The lid of a drone's spray tank closes on a soft seal, and this part holds it shut. It turns on a 3 mm pin in two ears on the lid, 32.4 mm apart; rubber rings of 1.5 mm cord go between it and the ears, so that it stays where it is left. Taking the pin as datum, with x toward the lid's middle, the tank's rim offers a keeper 29 mm wide. Its flat underside is 15.4 mm below the pin and starts at x −1.5, behind a bevelled edge at x −2.5. The rim's wall stands at x 4. The lid's top is 6.2 mm below the pin, and from x 6 a flank rises from it at 50 degrees; the lid's side, cut away where the hook goes in, stands at x −4. Closing must press the seal down by the last 2 mm, with a thumb and without tools, and the seal's push, about 20 N here, must not open it. It must swing out by about 29 degrees and stop. Wet gloves, crop chemicals; 400 a year.

Hook, ramp, lever and stop can all share one outline, so the latch is a 30 mm slice of an extruded 6063-T6 profile, tumbled and anodised. A few bars cover a year.

The hook's tip has a ramp of 24 degrees over 4.6 mm, which draws the lid down by 2 mm as the thumb pushes it in. It then rests on a short flat, 15.6 mm below the pin. The keeper bears there at about x −1.2, outside the pin, so the seal's push turns the hook further in instead of out. The tip ends at x 3.6 and just clears the rim's wall.

The leg is 2.5 mm thick, ample for 20 N. It runs on as a thumb lever, which ends 19 mm below the hook's flat. A tail beside the eye meets the lid and stops the swing.

The pin is pressed into the latch and turns in the lid's ears. A hole reamed 0.03 mm under size over all 30 mm is too long a grip: at about 190 MPa on the bore and a friction of 0.15, pressing takes some 8 kN, or 1,100 MPa on a 3 mm pin, which would bend first. So the hole is opened to 3.1 mm for 27 mm from the end where the pin goes in. The last 3 mm grip it with about 0.8 kN, and the press must be backed on the latch, not on the lid's ear. At 30 mm wide, the latch leaves 1.2 mm a side, which squeezes the rings.

The model, in build123d:

```python
"""Lid latch."""

import math
from build123d import *

PITCH = {3: 0.5, 4: 0.7, 5: 0.8, 6: 1, 8: 1.25}
PIN_GRIP = 0.03
COLLAR_H = 27
COLLAR_WALL = 3
LID_WALL = 2.5
GASKET_T = 6
GASKET_SQUEEZE = 0.38
LID_Z1 = COLLAR_H + GASKET_T * (1 - GASKET_SQUEEZE) + LID_WALL
LATCH_Z = LID_Z1 + 6.2
LATCH_W = 30
LATCH_PIN_D = 3
LATCH_GRIP_L, LATCH_PIN_PLAY = 3, 0.1  # a longer grip would bend the pin as it is pressed in
LATCH_EYE_R = 4.5
LATCH_LEVER, LATCH_RAMP, LATCH_TIP = 19, 24, 3.6
HOOK_PLAY = 0.15
UP, DOWN = (0, 0, 1), (0, 0, -1)


def tan(degrees):
    return math.tan(math.radians(degrees))


def rod(at, along, diameter, length):
    """A cylinder from a point along a direction: the room of a drilled hole."""
    return Solid.make_cylinder(diameter / 2, length, Plane(at, z_dir=along))


def drilled(holes):
    """The room of holes given as (at, along, diameter, depth); a fifth word, "tap" or "blind tap", makes it a thread."""
    cores = [rod(at, along, d - PITCH[d], depth + 3 * PITCH[d]) for at, along, d, depth, *word in holes if word == ["blind tap"]]
    return [rod(*hole[:4]) for hole in holes] + cores


def latch_section():
    """About its pin, with x toward the lid's middle, y up and z along the pin: the eye, the leg with its thumb lever, the hook whose long ramp draws the lid down by the rim's keeper, and a tail that stops it."""
    eye, hook = LATCH_EYE_R, COLLAR_H - COLLAR_WALL - HOOK_PLAY - LATCH_Z
    with BuildSketch() as section:
        Polygon((0, eye), (-eye - 2.5, eye), (-eye - 2.5, hook - 6), (-eye - 6, hook - LATCH_LEVER + 1), (-eye - 3.5, hook - LATCH_LEVER), (-eye, hook - 6), (-eye, hook - 3.5),
                (LATCH_TIP - 1, hook - 3.5), (LATCH_TIP, hook - 2.4), (LATCH_TIP, hook - (LATCH_TIP + 1) * tan(LATCH_RAMP)), (-1, hook), (-eye, hook), (-eye, 0), (0, 0), align=None)
        fillet(section.vertices().group_by(Axis.Y)[-1].sort_by(Axis.X)[0], eye)
        Circle(eye)
        Polygon((0, eye), (0, 1), (9, 1.5), (9, 3.5), align=None)
    return section.sketch


def latch_holes():
    """The pin goes in from -z with play, and only the far end grips it."""
    return [((0, 0, LATCH_W / 2), DOWN, LATCH_PIN_D - PIN_GRIP, LATCH_W), ((0, 0, -LATCH_W / 2), UP, LATCH_PIN_D + LATCH_PIN_PLAY, LATCH_W - LATCH_GRIP_L)]


with BuildPart() as latch:
    extrude(latch_section(), LATCH_W / 2, dir=UP, both=True)
    add(drilled(latch_holes()), mode=Mode.SUBTRACT)

result = latch.part
```
